- Job: close the round service opening at the back of a comparator's hood. It comes off only when a mirror inside is set.
- Hood back: a flat, upright aluminium wall with an opening of 340 mm diameter. Six fixed M4 nuts stand on a 360 mm circle round the same centre, evenly spaced.
- Room: the hood's outside diameter is 460 mm, and the cover should not stand out past it.
- Room light must not get in, because the picture on the screen is faint.
- One person holds the cover in place with one hand while starting the screws, and takes it by its rim.
- No other load. Workshop air with some dust and oil mist.
- Quantity: 200 a year.

A plain disc does the whole job, cut by laser from 1.5 mm 5052 aluminium sheet. It weighs π/4 × 38² × 0.15 × 2.7 = 460 g, light enough to hold up with one hand. The same disc in steel would weigh about 1.3 kg.

At 380 mm diameter it laps the opening by 20 mm all round, so light has no straight way in. It also stays 40 mm inside the hood's outline.

The six holes are 4.5 mm, on the nuts' 360 mm circle. That is the middle of the lap, and the screw heads press the sheet flat against the wall there. The clearance lets all six screws start before any is tightened.

The rim is chamfered 0.3 mm on both faces before painting, since this is where hands hold it. The small screw holes are left without a chamfer.

CAD program (build123d, mm):

```python
"""Hood hatch."""

from build123d import *

X, Y, Z = Vector(1, 0, 0), Vector(0, 1, 0), Vector(0, 0, 1)
CUT = Mode.SUBTRACT


def seat(point, way, across=None):
    """A place whose z points along way: out of the work, for a screw."""
    return Location(Plane(point, x_dir=across or (Y if abs(way.X) > 0.99 else X), z_dir=way))


def circle(radius, angles, z, way=Z):
    return [Rot(0, 0, angle) * seat((radius, 0, z), way) for angle in angles]


def raised(places, height):
    return [place * Pos(0, 0, height) for place in places]


CLEAR = {3: 3.4, 4: 4.5, 5: 5.5, 6: 6.6, 8: 9, 10: 11}
EDGE_BREAK, FINGER_GIRTH = 0.3, 30  # chamfer or round on the cut edges of panels, plates and castings; length round an opening that takes a finger
SKIN = 1.5
HATCH_OPENING, HATCH_LAP = 340, 20  # in the hood's back: the large mirror is set through it, with an image on the screen
HATCH_SCREWS = circle((HATCH_OPENING + HATCH_LAP) / 2, range(0, 360, 60), -SKIN, -Z)


def rod(d, span, places=(Location(),), mode=Mode.ADD):
    with Locations(*raised(places, sum(span) / 2)):
        Cylinder(d / 2, abs(span[1] - span[0]), mode=mode)


def bore(d, span, places=(Location(),)):
    rod(d, span, places, CUT)


def clear(places, thread, depth):
    bore(CLEAR[thread], (0, -depth), places)


def hood_hatch_blank():
    with BuildPart() as part:
        rod(HATCH_OPENING + 2 * HATCH_LAP, (-SKIN, 0))
        clear(HATCH_SCREWS, 4, SKIN)
    return part.part


blank = hood_hatch_blank()
wall = SKIN
how = chamfer

with BuildPart() as part:
    add(blank)
    sides = part.faces().filter_by(lambda face: 2 * face.area > 1.1 * wall * sum(edge.length for edge in face.edges()))  # broader than the cut faces
    cut = {edge for face in part.faces() if face not in sides for edge in face.edges()}
    how([edge for face in sides for rim in face.wires() if rim.length > FINGER_GIRTH for edge in rim.edges() if edge in cut], EDGE_BREAK)

result = part.part
```
